- Sweeps dust from skirtings and corners into the path of a floor robot. The owner must be able to change it with one screwdriver.
- Datum: the floor under the brush's axis.
- Drive: a 5.0 mm square shaft end from height 13.2 to 18, with an 8 mm shoulder above and an M3 thread up its middle. The M3 screw has a head 5.6 across.
- Bristles: three nylon bundles 70 mm long, about 4 × 3 at the root, that sweep a radius of 86 along the floor; one 10 mm bundle that wipes the recess above.
- Recess: ceiling at 20.6 out to radius 17, then sloping down to 19 at radius 22.6; its side wall is at radius 32.6 at height 9.
- Load: 0.03 N m rated, 0.1 peak, 150 rpm. It snags on cables and rug fringes.
- 100,000 a year.

If one arm snags at the peak torque, its tip at 26.5 mm takes 0.1 / 0.0265 = 3.8 N. At the hub the arm is 4.8 × 4 mm, and the bending stress there is only about 3 MPa. Polypropylene carries that easily. The arm bends by less than 0.1 mm, so it is the bristles that give over a cable; the arms' ends pass 8.7 mm above the floor.

The hub is moulded round all four bundles, so there is no glue or staple to let go. Three arms at 120° leave the hub level, widen to 6.4 mm, and from radius 21 turn down 28° to aim the bristles at the floor. Each long bundle is embedded over 9 mm, across that kink, which helps to hold it. A broad lug between two arms carries the short wiper bundle. Its socket slopes up at 45° from height 12.5 at radius 13, since a level one at height 14 would point the bundle straight out, about 4 mm below the recess's ceiling. The bundle ends at height 19.6 and radius 20, where its upper bristles brush the ceiling by about 0.3 mm.

A 5.2 mm square socket takes the drive. The screw head sits in a recess below a 1.6 mm web, clear of the floor. The hub is cored out round the socket so that it has no thick lump to sink there. The lug stays solid, about 7.5 mm deep, and may sink a little. The mould's parting follows the arms and climbs beside the lug to its top edge, over which the wiper leaves. There the hub's wall leans in by less than 0.1 mm under the parting, and polypropylene springs over that.

The model, in FreeCAD:

```python
"""Side brush."""

import math
import FreeCAD as App
import Part
from FreeCAD import Vector

SIDES = (1, -1)  # left, right
BRUSH_HUB_R = 13.2
BRUSH_KINK_R = 21
BRUSH_ARM_R = 26.5
BRUSH_Z, BRUSH_FOOT, BRUSH_TOP, BRUSH_DROOP = 14, 9.4, 17.6, 28  # the level of the arms, and the degrees by which their ends turn down
BRUSH_NECK, BRUSH_END = (4.8, 4), (6.4, 4.8)  # an arm at the hub and from its kink on: wide, high
BRUSH_ARMS, BRUSH_LUG_ANGLE = (0, 120, 240), 60
BRUSH_LUG_R, BRUSH_LUG_TIP_R, BRUSH_LUG_ROOT_R, BRUSH_LUG_TOP, BRUSH_NIB_R = 17.5, 2.8, 7, 17, 14.2


def polar(r, angle, centre):
    return centre + Vector(r * math.cos(math.radians(angle)), r * math.sin(math.radians(angle)), 0)


def bearing(a, b):
    return math.degrees(math.atan2(b.y - a.y, b.x - a.x))


def lean(height, angle):
    return abs(height) * math.tan(math.radians(angle))


def spun(shape, angle):
    return shape.rotated(Vector(0, 0, 0), Vector(0, 0, 1), angle)


def poly(*corners):
    """An upright face through corners (x, z) or, rounded, (x, z, radius)."""
    spots, ends = [Vector(c[0], 0, c[1]) for c in corners], []
    for k, (spot, corner) in enumerate(zip(spots, corners)):
        if len(corner) < 3:
            ends.append((spot,))
            continue
        back, on = (spots[k - 1] - spot).normalize(), (spots[(k + 1) % len(spots)] - spot).normalize()
        half = back.getAngle(on) / 2
        reach = corner[2] / math.tan(half)
        ends.append((spot + back * reach, spot + (back + on).normalize() * (corner[2] / math.sin(half) - corner[2]), spot + on * reach))
    edges = []
    for here, there in zip(ends, ends[1:] + ends[:1]):
        if len(here) == 3:
            edges.append(Part.Arc(*here).toShape())
        edges.append(Part.LineSegment(here[-1], there[0]).toShape())
    return Part.Face(Part.Wire(edges))


def corded(*circles):
    """A cord laid anticlockwise round circles (centre, radius)."""
    normals = [bearing(a, b) - math.degrees(math.acos((ra - rb) / a.distanceToPoint(b))) for (a, ra), (b, rb) in zip(circles, circles[1:] + circles[:1])]
    edges = []
    for k, (centre, r) in enumerate(circles):
        start, end, (following, rf) = normals[k - 1], normals[k], circles[(k + 1) % len(circles)]
        sweep = (end - start) % 360
        edges.append(Part.Arc(*(polar(r, start + sweep * f, centre) for f in (0, 0.5, 1))).toShape())
        edges.append(Part.LineSegment(polar(r, end, centre), polar(rf, end, following)).toShape())
    return Part.Wire(edges)


def turned(*section, start=0, end=360):
    """A section of corners (radius, height) swept about an upright axis."""
    return spun(poly(*section).revolve(Vector(0, 0, 0), Vector(0, 0, 1), end - start), start)


BRUSH_END_Z = BRUSH_Z - lean(BRUSH_ARM_R - BRUSH_KINK_R, BRUSH_DROOP)
TUFT_ROOT = [(17.5, BRUSH_Z, 3, 2), (BRUSH_KINK_R, BRUSH_Z, 3.8, 2.8), (BRUSH_ARM_R, BRUSH_END_Z, 4, 3)]  # radius, height, width, depth
WIPER_ROOT = [(r, 12.5 + lean(r - 13, 45), 2.4, 2.8) for r in (13, BRUSH_LUG_R + 0.3)]  # it slopes up at 45 degrees, so that 2.8 upright is 2 across the bundle


def tuft(rows):
    sections = []
    for r, z, width, depth in rows:
        centre, across, up = Vector(r, 0, z), Vector(0, width / 2 + 0.01, 0), Vector(0, 0, depth / 2)
        major, minor = (across, up) if across.Length > up.Length else (up, across * -1)
        sections.append(Part.Wire([Part.Ellipse(centre + major, centre + minor, centre).toShape()]))
    return Part.makeLoft(sections, True, True)


def brush_arm():
    """It leaves the hub level, widens, and kinks down at the socket of its tuft."""
    rows = [(BRUSH_HUB_R - 3, BRUSH_Z, *BRUSH_NECK), (BRUSH_HUB_R + 0.5, BRUSH_Z, *BRUSH_NECK), (BRUSH_KINK_R, BRUSH_Z, *BRUSH_END), (BRUSH_ARM_R, BRUSH_END_Z, *BRUSH_END)]
    sections = []
    for r, z, width, height in rows:
        y, flank = width / 2, width / 2 - lean(height / 2, 5)
        points = [Vector(r, s * u, z + s * v) for s in SIDES for u, v in ((flank, -height / 2), (y, 0), (flank, height / 2))]
        sections.append(Part.makePolygon(points + points[:1]))
    return Part.makeLoft(sections, True, True)


def brush_lug():
    """A broad triangle whose underside rounds up toward its tip. It is widest at its top, where the parting climbs to the wiper."""
    foot = BRUSH_FOOT + 0.1
    plans = []
    for z in (BRUSH_TOP, BRUSH_FOOT):
        inset = lean(BRUSH_TOP - z, 5)
        plans.append(corded((Vector(4.5, 0, z), BRUSH_LUG_ROOT_R - inset), (Vector(BRUSH_LUG_R - BRUSH_LUG_TIP_R, 0, z), BRUSH_LUG_TIP_R - inset)))
    side = turned((6, foot), (13, foot, 8), (BRUSH_LUG_R + 0.6, BRUSH_Z - 1.4), (BRUSH_LUG_R + 0.6, BRUSH_LUG_TOP), (6, BRUSH_LUG_TOP), start=-80, end=80)
    return Part.makeLoft(plans, True, True).common(side)


def brush_nib():
    sections = []
    for z in (BRUSH_Z, BRUSH_TOP):
        inset = lean(z - BRUSH_Z, 1)
        x0, x1, y = BRUSH_HUB_R - 1 + inset, BRUSH_NIB_R - inset, 0.6 - inset
        sections.append(Part.makePolygon([Vector(x0, -y, z), Vector(x1, -y, z), Vector(x1, y, z), Vector(x0, y, z), Vector(x0, -y, z)]))
    return Part.makeLoft(sections, True, True)


r = BRUSH_HUB_R
arc = Part.Arc(Vector(6.6, 0, BRUSH_FOOT), Vector(10.4, 0, 11.2), Vector(r, 0, BRUSH_Z)).toShape()
outline = Part.makePolygon([Vector(x, 0, z) for x, z in ((r, BRUSH_Z), (r - 0.1, BRUSH_TOP), (6, BRUSH_TOP), (6, 18), (1.6, 18), (1.6, 11.6), (3.5, 11.6), (3.7, 10.6), (5, BRUSH_FOOT), (6.6, BRUSH_FOOT))])
hub = Part.Face(Part.Wire([arc] + outline.Edges)).revolve(Vector(0, 0, 0), Vector(0, 0, 1), 360)

arms = [spun(brush_arm(), a) for a in BRUSH_ARMS]
nibs = [spun(brush_nib(), BRUSH_LUG_ANGLE + a) for a in BRUSH_ARMS[1:]]
hub = hub.multiFuse(arms + [spun(brush_lug(), BRUSH_LUG_ANGLE)] + nibs).removeSplitter()

# cored out round its square drive
hub = hub.cut(turned((5, 18), (5.4, 11.3, 1), (9.4, 12.7), (r - 1.9, BRUSH_Z + 0.6), (r - 1.6, 18)))
hub = hub.cut(Part.makeBox(5.2, 5.2, 5.8, Vector(-2.6, -2.6, 13.2)))

for a in BRUSH_ARMS:
    hub = hub.cut(spun(tuft(TUFT_ROOT), a))
hub = hub.cut(spun(tuft(WIPER_ROOT), BRUSH_LUG_ANGLE))

result = hub.removeSplitter()
Part.show(result)
```
